The left end of a barbecue lid closes a bent sheet that forms its front, top and back, and carries the lid's pivot. From the pivot, the outside of that 0.76 mm sheet runs from 344 mm forward and 22 mm down to a brow at 319 forward and 47 up (5 mm radius), then to 19 behind and 70 up (13 mm radius), and down to pivot height. The pivot is a 7 mm screw shoulder. A hinge bracket, 20 mm wide below the pivot, stands 1.2 mm inboard of the lid's end plane, and the firebox wall's top edge is 23 mm below the pivot in the same plane as this part. The lid opens 100 degrees, where a stop pin fixed to this part, 45 mm from the pivot, takes 231 N. It must stand the heat of a shut lid.

Only 1.2 mm is free beside the hinge bracket, so the plate is 0.76 mm DC01, the same gauge as the lid's sheet. The shoulder's bearing stress is low: at most 231 / (7 x 0.76) = 43 MPa.

Three flanges, 13 mm deep, turn inward under the back, top and front of the sheet for spot welds. They stop short of the rounded corners, so each is a plain straight bend.

The rear lower corner needs care. Left square, it would swing 28 mm from the pivot and strike the wall's edge, which is only 23 mm away. Rounded to 16 mm, it sweeps 22.2 mm and clears. For a like reason the rear flange begins 15 mm above the pivot; one that reached down to pivot height would swing into the bracket.

The 7.4 mm pivot hole leaves play for the coat. The part is pierced, blanked and bent, and coated after the lid is welded.

The model, in CadQuery:

```python
"""Left lid end.

The outer face is x = 0, with x inward, y to the rear and z up from the firebox's underside.
The pivot is at y = 181, z = 131.
"""

from math import dist, radians, tan
import cadquery as cq

SKIN_T = 0.76
LAND = 0.5  # flat between a bend and the outline
LAP = 13  # spot-weld flanges
BOX_H = 108
LID_Z = BOX_H + SKIN_T
LID_FRONT, LID_REAR, LID_H, LID_LEAN, LID_RISE = -163, 200, 69, 20, 4
LID_R_FRONT, LID_R_REAR, LID_HEEL_R = 5, 13, 16
LID_BROW = (LID_FRONT + LID_H * tan(radians(LID_LEAN)), LID_Z + LID_H)
LID_BACK = (LID_REAR, LID_BROW[1] + (LID_REAR - LID_BROW[0]) * tan(radians(LID_RISE)))
PIVOT_Y, PIVOT_Z = 181, BOX_H + 23
HINGE_NOTCH = 15


def flange(a, b, height, t, margins=(0, 0)):
    """A flange that rises from a plate on x = 0; its outside stands on a-b, with the plate to the left."""
    start = cq.Vector(0, *a)
    way = (cq.Vector(0, *b) - start).normalized()
    plane = cq.Plane(
        origin=start + way * margins[0],
        xDir=way.cross(cq.Vector(1, 0, 0)),
        normal=way * -1,
    )
    return (
        cq.Workplane(plane)
        .moveTo(-2 * t - LAND, 0)
        .lineTo(-2 * t, 0)
        .tangentArcPoint((0, 2 * t), relative=False)
        .lineTo(0, height)
        .lineTo(-t, height)
        .lineTo(-t, 2 * t)
        .tangentArcPoint((-2 * t, t), relative=False)
        .lineTo(-2 * t - LAND, t)
        .close()
        .extrude(sum(margins) - dist(a, b))
    )


def inset(corners, depths):
    """The anticlockwise polygon with each side moved in by its depth."""
    lines = []
    for a, b, depth in zip(corners, corners[1:] + corners[:1], depths):
        nx, ny = (a[1] - b[1]) / dist(a, b), (b[0] - a[0]) / dist(a, b)
        lines.append((nx, ny, nx * a[0] + ny * a[1] + depth))
    return [((c * e - b * f) / (a * e - b * d), (a * f - c * d) / (a * e - b * d))
            for (a, b, c), (d, e, f) in zip(lines[-1:] + lines[:-1], lines)]


corners = inset([(LID_FRONT, LID_Z), (LID_REAR, LID_Z), LID_BACK, LID_BROW], [0, SKIN_T, SKIN_T, SKIN_T])
step = 2 * SKIN_T + LAND
outline = inset(corners, [0, step, step, step])

end = (
    cq.Workplane("YZ")
    .polyline(outline)
    .close()
    .moveTo(PIVOT_Y, PIVOT_Z)
    .circle(3.7)
    .extrude(SKIN_T)
)
for corner, radius in zip(outline[1:], (LID_HEEL_R, LID_R_REAR - SKIN_T - 1, LID_R_FRONT - SKIN_T - 1)):
    end = (
        end.edges("|X")
        .edges(cq.selectors.NearestToPointSelector((SKIN_T / 2, *corner)))
        .fillet(radius)
    )

result = (
    end
    .union(flange(corners[1], corners[2], LAP, SKIN_T, (PIVOT_Z - LID_Z + HINGE_NOTCH, LID_R_REAR + 4)))
    .union(flange(corners[2], corners[3], LAP, SKIN_T, (LID_R_REAR + 4, LID_R_FRONT + 1)))
    .union(flange(corners[3], corners[0], LAP, SKIN_T, (LID_R_FRONT + 1, 6)))
)
```
